Four of these hold up the top plate of a drone's body and receive the lid's thumb screws. The gap to fill is 92 mm, from a flange on the battery deck to the plate's underside. Below, the flange and the deck are 3 mm thick each with 4.5 mm holes, and beneath them stands another post with an M4 thread 11 mm deep.

The lid's M4 screw is threaded only over its last 6 mm, and its tip lies 9.5 mm below the plate's underside when closed. It is captive: its thread meets a retainer 3 mm above that underside. It must come free of the post before then. The load is a lid seal of about 50 N over four screws. Batteries are lifted past, so keep it slim. 160 a year.

With some 12 N a post, strength is no issue; the threads set the shape. It is made from 8 mm bright aluminium bar, 92 mm long between its faces.

The foot is an M4 stud, 14 mm long. It passes 6 mm of flange and deck and leaves 8 mm in the post below, so one thread clamps flange and deck between the two posts. A 3 mm neck under the shoulder lets the face seat flat.

The top is tapped M4 to 11 mm, but its first 3.5 mm are bored out to 4.5 mm. The closed screw's thread lies exactly below that, from 3.5 to 9.5 mm deep, so all 6 mm hold. When the screw has risen 6 mm it is free, and its thread still stands 0.5 mm below the retainer. Without the bore it would meet the retainer while still held in the post.

The part in build123d (millimetres):

```python
"""Lid post. Its stud goes through guide and deck into a deck post"""

from build123d import *

PITCH = {2.5: 0.45, 3: 0.5, 4: 0.7, 5: 0.8}
CLEAR = {3: 3.4, 4: 4.5}
PLATE = 3
FLOOR = 4
BODY_Z, BAY = 352, 174          # underside of the body, and the room between its plates
BAY_Z = BODY_Z + FLOOR
TOP_Z = BAY_Z + BAY
LID_POST_RECESS = 3.5
POST_D, POST_THREAD, POST_STUD = 8, 11, 14
DECK_Z = 432
DECK_TOP = DECK_Z + PLATE
GUIDE_FLANGE = 3
BELOW = (Align.CENTER, Align.CENTER, Align.MAX)


def drill(d, depth):
    Cylinder(d / 2, depth, align=BELOW, mode=Mode.SUBTRACT)


def tap(d, depth):
    """A blind thread, drilled three pitches deeper."""
    drill(d, depth)
    drill(d - PITCH[d], depth + 3 * PITCH[d])


def half_section(*corners):
    """The section of a round piece from corners (diameter, z) or (diameter, z, chamfer)."""
    flat, points = [Vector(c[0] / 2, c[1]) for c in corners], []
    for k, (corner, p) in enumerate(zip(corners, flat)):
        points += [p + (flat[n % len(flat)] - p).normalized() * corner[2] for n in (k - 1, k + 1)] if len(corner) > 2 else [p]
    return Plane.XZ * Face(Wire.make_polygon(points))


long = TOP_Z - DECK_TOP - GUIDE_FLANGE
with BuildPart() as part:
    revolve(half_section((0, -POST_STUD), (4, -POST_STUD, 0.5), (4, -2), (3, -2), (3, 0), (POST_D, 0, 0.3), (POST_D, long, 0.3), (0, long)))
    with Locations((0, 0, long)):
        tap(4, POST_THREAD)
        drill(CLEAR[4], LID_POST_RECESS)                # the lid's screw comes free before it meets its retainer

result = part.part
```
